- Soft sleeve on the handle of a paint edger, held in a wet hand for long spells.
- Lengths are from the sleeve's front end.
- It sits on a stiff core: 21.5 mm across up to 49 mm, widening to 23.5 mm at 55 mm, then straight to a rim at 80.5 mm. The rim is 27.5 mm across and stops the sleeve.
- Up to 48 mm the core has eight grooves, 3.5 mm wide and 1.75 mm deep.
- The sleeve goes on from the front and must stay put without glue.
- Load: 30 N push toward the wall, at mid-length.
- It meets water and emulsion and is rinsed, so it mustn't soak them up.
- 200,000 a year.

Closed-cell EVA foam is soft in the hand and takes up hardly any water. It is moulded between two halves on a full-length core pin.

The sleeve holds by its own stretch. Its free bore is 19.8 mm in front and 22 mm at the rear, 1.7 and 1.5 mm under the core there and about 0.4 mm where the core starts to widen, and the foam presses into the core's grooves. The taper also helps the sleeve off its pin. Air blown in at assembly lets it slide up to the rim.

The sleeve is 80.5 mm long and fills the core up to the rim. Its outline is a row of gentle waves with crests of 29 to 31 mm and waists of 27 to 28 mm, which give the fingers a hold along the handle. The section stays round, so it fits the hand at any turn. The wall is 3 mm at the waists and thins to about 2 mm at the front edge.

CAD program (FreeCAD, mm):

```python
"""Grip."""

import math

import FreeCAD as App
import Part
from FreeCAD import Vector

CORE_L = 86
RIM_T = 4.5
GRIP_AT, GRIP_BORE, GRIP_BORE_REAR = 1, 19.8, 22  # the bore is drawn as moulded; fitted, it is stretched over the core
GRIP_WAVE = [(12, 0), (14.6, 7), (13.3, 15), (14.4, 23), (13.4, 35.5), (14.7, 49.5), (13.9, 62.5), (15.3, 77.5), (14.8, CORE_L - RIM_T - GRIP_AT)]


def arc_middle(turn, end):
    """The middle of the arc that stands upright at the turn and runs to the end."""
    dx, dy = turn.x - end.x, turn.z - end.z
    r = (dx**2 + dy**2) / (2 * dx)
    half = math.asin(dy / r) / 2
    return Vector(turn.x - r * (1 - math.cos(half)), 0, turn.z - r * math.sin(half))


def grip_outline():
    """The grip's waves as tangent arcs, from the front to the rear."""
    front, *turns, rear = [Vector(x, 0, z) for x, z in GRIP_WAVE]

    # the front arc stands upright at the first turn
    outline = [Part.Arc(front, arc_middle(turns[0], front), turns[0]).toShape()]
    for a, b in zip(turns, turns[1:]):
        m = (a + b) * 0.5
        outline.append(Part.Arc(a, arc_middle(a, m), m).toShape())
        outline.append(Part.Arc(m, arc_middle(b, m), b).toShape())
    outline.append(Part.Arc(turns[-1], arc_middle(turns[-1], rear), rear).toShape())
    return outline


front, rear = GRIP_WAVE[0], GRIP_WAVE[-1]
bore = Part.makePolygon([
    Vector(rear[0], 0, rear[1]),
    Vector(GRIP_BORE_REAR / 2, 0, rear[1]),
    Vector(GRIP_BORE / 2, 0, 0),
    Vector(front[0], 0, front[1]),
])
profile = Part.Face(Part.Wire(grip_outline() + bore.Edges))
grip = profile.revolve(Vector(0, 0, 0), Vector(0, 0, 1), 360)

result = grip
Part.show(result)
```
